- What it does: closes the top of a toy motorcycle's frame between tank cover and tail cover, and looks like a rider's seat. Black.
- All positions are (back from front axle, up from floor), in mm.
- It rests on the frame's deck: (86, 68.5), (96.5, 69.3), (108, 70.8), (111.7, 75), (112.3, 82) on the middle plane. From there the deck falls 1° to each side.
- Tank cover ends at 87.2 back on the deck and is 75 high there. Tail cover's front face stands at 112.6 back and rises to 85.
- The frame's two halves close sideways. They leave a slot on the middle plane, 7.4 long and 1.6 wide, crossed by a 2 mm peg at (97, 63.5).
- A hand may press on it with 30 N. Children will also try to lift it off, at up to 15 N.
- Fitted by hand, cheaply; 200,000 a year.

Pressing and lifting take separate paths. The rim follows the deck lengthwise but is straight across, so it rests at the middle of its front and stands 0.2 mm clear along the sides. A hand's 30 N tips it down onto the deck there. At the peg it sinks 0.2 x 8 / 19 = 0.1 mm, which is the eye's play, so the frame takes nearly all the load and the fixing little. Against lifting, one tab 1.3 mm thick drops into the slot, and the peg passes through its 2.2 mm eye as the frame closes. That needs no screw or cement.

Below the eye 1.9 mm of the tab remains. A child lifts the seat by an edge, at worst the rear one. It then pivots on its front edge at 87.5 back, and the tab pulls on the peg with 15 x 24.8 / 9.5 = 39 N. That shears two strips of 1.9 x 1.3 mm at 8 MPa, about a third of what ABS bears.

The seat is a 1.5 mm shell in black ABS, open underneath and drawn upward. It parts along its rim, and a side pin cores the eye. It starts 0.3 mm behind the tank cover at the deck and ends 0.3 mm before the tail cover, so neither neighbour holds it off its rim. The top climbs from about 74 mm at the front to 83.5 mm at the back, which brings it close to the height of both covers.

CAD program (FreeCAD, mm):

```python
"""Seat."""

import math

import FreeCAD as App
import Part
from FreeCAD import Vector

WALL = 1.5
DRAFT = math.tan(math.radians(1))
RUN = 0.2
FAR = 30  # beyond the seat's sides
PEG_D = 2
TAB_W = 7
TAB_T = 1.4
SEAT_PEGS = [(97, 63.5)]
DECK = [(17, 74.3), (37.5, 74.3), (44, 72.5), (64.5, 73.2), (82, 71.4), (86, 68.5), (96.5, 69.3), (108, 70.8), (111.7, 75), (112.3, 82), (114.6, 82.2), (116, 85), (123, 87.4), (141.3, 88.7), (142.5, 100), (17, 100)]
SEAT = {87.8: (74.3, (73.2, 7.8), (64, 13.5)), 95: (75.2, (73.2, 9.8), (64, 15)), 103: (77.8, (74, 12), (64, 15.5)), 109: (81.3, (77.8, 12.5), (64, 15.5)), 116: (86, (85.3, 11.3), (64, 15.3))}
SEAT_RIM = [(80, 90), *DECK[4:10], (112.5, 90)]


def inset(outline, by):
    """The outline with each side moved in."""
    points = [Vector(*p) for p in outline]
    turn = math.copysign(by, by * sum(a.cross(b).z for a, b in zip(points, points[1:] + points[:1])))
    sides = [(b - a).normalize() for a, b in zip(points[-1:] + points, points + points[:1])]
    return [p + Vector(0, 0, turn).cross(u + v) / (1 + u.dot(v)) for p, u, v in zip(points, sides, sides[1:])]


def ring(points, corner):
    """A closed wire through the points, rounded at the corners."""
    toward = lambda p, q: p + (q - p) * min(corner / (q - p).Length, 0.45)
    bends = [(toward(b, a), b, toward(b, c)) for a, b, c in zip(points[-1:] + points, points, points[1:] + points[:1])]
    edges = []
    for a, b in zip(bends, bends[1:] + bends[:1]):
        bend = Part.BezierCurve()
        bend.setPoles(list(a))
        edges += [bend.toShape(), Part.LineSegment(a[2], b[0]).toShape()]
    return Part.Wire(edges)


def even(rows, count=14):
    """Sections at even steps, on smooth curves through the given ones."""
    xs, given, out = list(rows), list(rows.values()), {}
    rates = [[(q - p) / (b - a) for p, q in zip(rows[a], rows[b])] for a, b in zip(xs, xs[1:])]
    slopes = [[(p + q) / 2 for p, q in zip(a, b)] for a, b in zip(rates[:1] + rates, rates + rates[-1:])]
    for i in range(count + 1):
        x = xs[0] + (xs[-1] - xs[0]) * i / count
        k = max(j for j in range(len(xs) - 1) if xs[j] <= x)
        step = xs[k + 1] - xs[k]
        t = (x - xs[k]) / step
        out[x] = [
            a + (b - a) * (t * t * (3 - 2 * t)) + (p * (1 - t) - q * t) * (step * t * (1 - t))
            for a, b, p, q in zip(given[k], given[k + 1], slopes[k], slopes[k + 1])
        ]
    return out


def hull(rows, corner, wall=0, lean=(0, 0)):
    """A body lofted along X through sections of (height, width); its ends lean in. With wall, the room inside it."""
    rows = even({x: [Vector(*p) for p in row] for x, row in rows.items()})
    xs, sections, rings = list(rows), list(rows.values()), []
    for k, section in enumerate(sections):
        a, b, end = max(k - 1, 0), min(k + 1, len(xs) - 1), (k == 0) - (k == len(xs) - 1)
        steep = [
            math.hypot(1, (q - p).dot((n - s).normalize()) / (xs[b] - xs[a]))
            for p, q, s, n in zip(sections[a], sections[b], section, inset(section, 1))
        ]
        points = [s + (n - s) * min(f, 1.8) for s, n, f in zip(section, inset(section, wall), steep)]
        rings.append(ring([Vector(xs[k] + end * (wall + (p - section[0]).dot(Vector(*lean))), p.x, p.y) for p in points], corner))
    return Part.makeLoft(rings, True, False, False, 8)


def tab(at, body):
    """A tab that hangs from a cover, with an eye for a peg."""
    x, y = at
    length, thickness, depth = TAB_W - 0.4, TAB_T - 0.1, 35
    ends = []
    for rise in (0, depth):
        dx, dz = (length + DRAFT * rise) / 2, (thickness + DRAFT * rise) / 2
        corners = [(-dx, -dz), (dx, -dz), (dx, dz), (-dx, dz), (-dx, -dz)]
        ends.append(Part.makePolygon([Vector(x + u, y - 3 + rise, w) for u, w in corners]))
    blade = Part.makeLoft(ends, True, True)
    eye = Part.makeCylinder((PEG_D + RUN) / 2, 4, Vector(x, y, -2))
    return blade.common(body).cut(eye)


def seat_body(wall):
    sections = {}
    for x, (top, *side) in SEAT.items():
        side = [*side, (55, side[-1][1] + 2)]
        sections[x] = [(top, 0), *side, *((y, -z) for y, z in side[::-1])]
    return hull(sections, 1.5, wall, (0.06, 0))


outline = Part.makePolygon([Vector(x, y, -FAR) for x, y in SEAT_RIM + SEAT_RIM[:1]])
rim = Part.Face(outline).extrude(Vector(0, 0, 2 * FAR))
result = seat_body(0).common(rim).cut(seat_body(WALL))
for peg in SEAT_PEGS:
    result = result.fuse(tab(peg, seat_body(WALL / 2)))
result = result.removeSplitter()
Part.show(result)
```
